- Keeps spatter and dust off the screws that hold a robot's forearm to its link arm; a fitter removes it to reach them.
- Datum: the elbow axis and the milled seat round the opening.
- Seat: a round recess 115 mm across, with an opening of about 95 mm in its middle.
- Four M4 threads on a 105 mm circle, the first 15° above horizontal, the others at quarter turns.
- The screw heads inside end 16 mm below the seat.
- No load beyond a knock. Supplied with M4 × 8 button-head screws.
- 1,000 a year, at the lowest cost.

Nothing stands proud of the opening, so the cover can be flat, and a flat disc needs no tool. I cut it by laser from 2 mm 5052-H32 sheet, tumble off the burrs and paint it.

At 114 mm it drops into the 115 mm recess with 0.5 mm all round and overlaps the opening by more than 9 mm. The four 4.5 mm holes on the 105 mm circle leave 2.2 mm of metal to the edge, which is enough for screws that only hold a cover down. Through 2 mm of sheet the M4 × 8 screws keep 6 mm of thread in the casting. They are too short to stay tight by stretch alone, so they are set with thread lock.

CAD program (CadQuery, mm):

```python
"""Elbow cover."""

import cadquery as cq

CLEARANCE = {2.5: 2.9, 3: 3.4, 4: 4.5, 5: 5.5, 6: 6.6, 8: 9, 12: 14}

ELBOW_COVER_D = 114
ELBOW_COVER_T = 2

result = (
    cq.Workplane("XY")
    .circle(ELBOW_COVER_D / 2)
    .polarArray(105 / 2, 15, 360, 4)
    .circle(CLEARANCE[4] / 2)
    .extrude(ELBOW_COVER_T)
)
```
